We need the deck that closes the rear end of a single-axle slope mower and carries the foot of the handlebar's strut. Datum: x from the machine's middle, y rearward from the axle, z from the ground.

It lies on two upright steel sheets, 3 mm thick, with outer faces at x = ±125. Their top edges are level at z = 441 from y = 815 to 1040. A cover ahead of it ends at y = 800. Two strut lugs, 4 mm thick, stand on the deck from y = 972 to 1040, with inner faces 10.3 mm either side of the middle. They bring down up to 650 N.

The axle is 280 mm up. When the machine tips back, by 22 to 27° depending on where its axle has slid, this piece meets the ground first and must slide, not dig in. Mass counts. It lives outdoors in wet grass. 150 a year.

The deck has to span 244 mm between the two sheets, hold 650 N in the middle, and land softly. One piece of 4 mm S235, laser-cut, folded twice and painted, does all three.

The deck is 300 wide, so it overhangs each sheet by 25 mm and leaves room for a weld beneath. At its rear edge a 165 mm lip turns up by 17°. It narrows to 250 mm with rounded corners. When the machine has tipped back by 22 to 27°, 17° alone is too little: the lip's free edge would land first and point 5 to 10° down into the ground. It would slide while the machine drives forward, but dig in when it rolls back. So a second fold, 135 mm from the first, turns the lip's last 30 mm up by 20° more, to 37°. That fold lands first, and the edge points 10 to 15° up from the ground.

Two long slots in the deck and four in the lip take out 0.5 kg. The deck's slots lie between lugs and sheets, so I check the metal behind them: 325 N × 60 mm on the narrowest strip, 45 wide and 4 thick, is about 163 MPa, under 235.

CAD program (build123d, mm):

```python
"""Tail plate."""

import math
from build123d import *

TAIL_DECK = 441
CUT = Mode.SUBTRACT


def level(z):
    """Sketch plane with the coordinates (x, y); it builds upward."""
    return Plane.XY.offset(z)


def both_sides(half):
    """An outline that is symmetric about its second axis, from the corners of one half."""
    return [*half, *((-p[0], *p[1:]) for p in reversed(half) if p[0])]


def outline(corners):
    """Sketch through corners (u, v) or (u, v, radius)."""
    with BuildSketch() as sketch:
        Polygon(*[p[:2] for p in corners], align=None)
        for p in corners:
            if len(p) > 2 and p[2]:
                fillet(sketch.vertices().sort_by_distance((*p[:2], 0))[0], p[2])
    return sketch.sketch


def slab(plane, corners, thickness, mode=Mode.ADD):
    """Extrudes an outline from the plane."""
    extrude(plane * outline(corners), abs(thickness), dir=plane.z_dir * math.copysign(1, thickness), mode=mode)


def slots(plane, centres, length, width, depth, angle=0, mode=CUT):
    with BuildSketch() as sketch, Locations(*centres):
        SlotOverall(length, width, rotation=angle)
    extrude(plane * sketch.sketch, abs(depth), dir=plane.z_dir * math.copysign(1, depth), mode=mode)


def bent_plane(plane, a, b, t, angle, r):
    """Plane of the wall that follows a bend along the edge a-b: x runs along the bend, y away from it."""
    start, end = plane.from_local_coords(a), plane.from_local_coords(b)
    along = (end - start).normalized()
    centre = start + plane.z_dir * (t + r if angle > 0 else -r)
    turn = Axis((0, 0, 0), along)
    return Plane(centre + (start - centre).rotate(turn, angle), along, plane.z_dir.rotate(turn, angle))


def bend(plane, a, b, t, angle, r):
    """Adds a bend on the left of the edge a-b of a wall, toward the plane's normal if the angle is positive, and gives the next wall's plane."""
    start, end, up = plane.from_local_coords(a), plane.from_local_coords(b), plane.z_dir * t
    edge = Face(Wire.make_polygon([start, end, end + up, start + up]))
    revolve(edge, Axis(start + plane.z_dir * (t + r if angle > 0 else -r), (end - start) * angle), abs(angle))
    return bent_plane(plane, a, b, t, angle, r)


t, deck = 4, level(TAIL_DECK)
with BuildPart() as plate:
    slab(deck, both_sides([(150, 1060), (150, 860, 20), (130, 825, 6)]), t)
    lip = bend(deck, (-150, 1060), (150, 1060), t, 17, t)
    slab(lip, [(0, 0), (300, 0), (275, 135), (25, 135)], t)
    toe = bend(lip, (25, 135), (275, 135), t, 20, t)  # this fold lands first when the machine tips back
    slab(toe, [(0, 0), (250, 0), (250, 30, 20), (0, 30, 20)], t)
    slots(lip, [(x, 78) for x in (65, 122, 178, 235)], 85, 26, t, 90)
    slots(deck, [(x, 950) for x in (-80, 80)], 130, 36, t, 90)

result = plate.part
```
